This piston and rod push a valve's slider to and fro by 3 mm, on air at 2.76 bar in an 80 °C oven. The bore is 30 mm H8. Take the rear stop wall as datum, with the piston against it: the front wall is at 11.6 mm. A 2 mm air hole in the front wall, 7 mm off the axis, must stay open. The rod leaves through a 6.00 mm sleeve and a 6 x 1.5 O-ring.

A 2.97 mm pin drives the slider. It drops in from above at 25.4 mm and ends 0.2 mm above the axis, with its shoulder 2.5 mm above. The slider needs 0.25 mm of sideways float on it each way. From 20.9 to 28.45 mm the rod lies in a tunnel with its roof 2.8 mm above the axis. A fixed rib, its top 2.45 mm below the axis, runs under the rod from 24.2 mm and can stop it turning. Yearly need: 1,000.

Piston and rod are one piece of 316, turned from bar, so there is no joint to work loose. The head is 29.5 mm across and never touches the bore: a split PTFE guide ring in a 2.5 mm groove carries it. The O-ring groove is 26.7 mm across, which squeezes a 2 mm cord to 1.65 mm.

The head is 8.2 mm long with a 0.4 mm boss in front. Together they leave 3 mm of the 11.6 mm, and the 12 mm boss keeps the face off the air hole.

Two flats, 4.6 mm apart, bring the rod under the tunnel's roof and sit 0.15 mm above the rib. They run out in a ramp, so the O-ring isn't cut at assembly. The pin's slot is 3 mm along the rod and 3.5 mm across it, for the float. About 8.2 mm² remains beside it: 187 N / 8.2 = 23 MPa, plus some 55 MPa of bending, as the pin pulls off-axis.

CAD program (CadQuery, mm):

```python
"""Piston."""

from math import radians, tan
import cadquery as cq

edge = 0.3  # edge break
cap_l = 9.7
bore_d = 30  # H8
spigot_l = 3.8
piston_d, piston_l = bore_d - 0.5, 8.2  # its metal stays clear of the bore
band_w = 2.5
band_groove_d = 26.9
boss_d, boss_l = 12, 0.4  # lands on the bottom of the bore
groove_d, groove_w = 26.7, 2.7
rod_size, rod_play = 6, 0.04
rod_d = rod_size - rod_play
rod_flats, rod_nose, flats_l = 4.6, 2.8, 7.4  # across the flats, beyond the cross hole, length of the flats
flats_r = 4.76  # the flats run out in a ramp, which passes the rod's O-ring without cutting it
rod_float = 0.5  # the locking pin's hole is a slot, so much longer across the rod: the slider centres itself on its guides
seal_lead, seal_angle = 1.2, 20  # lead-in for the O-rings
ledge_x = 22.4
housing_gap = 2.3  # to the base, with the rod drawn in
lock_x = 4.5
stem_size = 3
piston_x = cap_l + spigot_l
housing_x = cap_l + ledge_x + housing_gap
rod_eye_x = housing_x + lock_x - piston_x
rod_l = rod_eye_x + rod_nose
piston_land = (piston_l - band_w - groove_w) / 3
groove_x = band_w + 2 * piston_land

r, rod_r = piston_d / 2, rod_d / 2
piston = (
    cq.Workplane("XY")
    .polyline([
        (0, 0), (rod_l, 0), (rod_l, rod_r - seal_lead * tan(radians(seal_angle))), (rod_l - seal_lead, rod_r), (piston_l + boss_l, rod_r),
        (piston_l + boss_l, boss_d / 2), (piston_l, boss_d / 2), (piston_l, r - edge), (piston_l - edge, r), (edge, r), (0, r - edge),
    ])
    .close()
    .revolve(360, (0, 0, 0), (1, 0, 0))
)
for x, width, d in ((piston_land, band_w, band_groove_d), (groove_x, groove_w, groove_d)):  # grooves for guide ring and O-ring
    piston = piston.cut(cq.Workplane("YZ", origin=(x, 0, 0)).circle(piston_d).circle(d / 2).extrude(width))

# two flats
flats = (
    cq.Workplane("XZ")
    .pushPoints([(rod_l, side * (rod_flats / 2 + flats_r)) for side in (-1, 1)])
    .slot2D(2 * flats_l + 2 * flats_r, 2 * flats_r)
    .extrude(rod_size, both=True)
)
piston = piston.cut(flats)

# the locking pin's slot, with its lead-in
slot = (
    cq.Workplane("XY", origin=(rod_eye_x, 0, -rod_r))
    .slot2D(rod_float + stem_size, stem_size, 90)
    .extrude(rod_d)
)
lead_in = (
    cq.Workplane("XY", origin=(rod_eye_x, 0, rod_flats / 2 - edge))
    .slot2D(rod_float + stem_size, stem_size, 90)
    .workplane(offset=edge)
    .slot2D(rod_float + stem_size + 2 * edge, stem_size + 2 * edge, 90)
    .loft(ruled=True)
)
result = piston.cut(slot).cut(lead_in)
```
